Compressed air is shared out by a moulded plate whose channels are open at the top. The part wanted here closes those channels against the flat floor above and lets air through only where the floor has holes.

Datum: the floor's middle hole. Floor holes, all 4 mm: (0, 0), (±7, ±14), (-7, 4), (7, -4), (-7, 24), (7, -24). The plate reaches from x -18 to 20 and y -37 to 30, corners rounded 4 mm. Two 3 mm pegs rise from it at (-13.5, -8.5) and (15.5, 7). Its channels are 4.4 mm wide, with walls 1.9 mm thick, and wind between the holes.

With the screws tight, plate and floor are 1.55 mm apart. Pressure reaches 8 bar, and neighbouring channels may differ by all of it. Slightly oily air. One per unit, 3,000 units a year.

Separate rings won't do, because the seal is also the roof of the channels. I use a full sheet with the plate's outline, 38 x 67 mm, backed by the floor wherever air pushes it up.

NBR stands the oil. At 2 mm thick it is squeezed by 22% in the 1.55 mm gap, and only the narrow channel walls press into it, which keeps the contact pressure high for a given screw force.

It has nine 4 mm holes for air and two of 3.2 mm that drop over the pegs. Turned round, the sheet would still drop over the pegs, but it would stand 5.5 mm out of line with the plate, which the fitter can see. A steel-rule die cuts it flat.

The weak point is flow: squeezed rubber bulges into the holes, and I expect them to close to between 3.0 and 3.3 mm. That has to be measured.

The model, in FreeCAD:

```python
"""Upper channel gasket. The floor's middle hole, from which the brief measures, lies at x 56, y 3 here."""

import FreeCAD as App
import Part
from FreeCAD import Vector


def pairs(*points):
    return [(x, side * y) for x, y in points for side in (-1, 1)]


SHEET = 2
AIR_D = 4
VALVE_X = 56
VALVE_Y = 3
POPPET_X = 7
POPPET_Y = 14
RETURN_IN = 4
RETURN_OUT = 24
POPPETS = pairs((-POPPET_X, POPPET_Y), (POPPET_X, POPPET_Y))
RETURNS = [(-POPPET_X, RETURN_IN), (POPPET_X, -RETURN_IN), (-POPPET_X, RETURN_OUT), (POPPET_X, -RETURN_OUT)]


def on_valve(points):
    return [(VALVE_X + x, VALVE_Y + y) for x, y in points]


UP_HOLES = on_valve([*POPPETS, *RETURNS, (0, 0)])
PLATE = [(38, -34), (76, -34), (76, 33), (38, 33)]
PLATE_R = 4
PEGS = [(42.5, -5.5), (71.5, 10)]
PEG_D = 3


def holes(points, diameter):
    return [Part.makeCylinder(diameter / 2, SHEET + 2, Vector(x, y, -1)) for x, y in points]


outline = Part.makePolygon([Vector(x, y, 0) for x, y in [*PLATE, PLATE[0]]])
gasket = Part.Face(outline).extrude(Vector(0, 0, SHEET))
corners = [edge for edge in gasket.Edges if edge.BoundBox.ZLength > SHEET / 2]
gasket = gasket.makeFillet(PLATE_R, corners)
gasket = gasket.cut(Part.makeCompound(holes(UP_HOLES, AIR_D) + holes(PEGS, PEG_D + 0.2)))

result = gasket
Part.show(result)
```
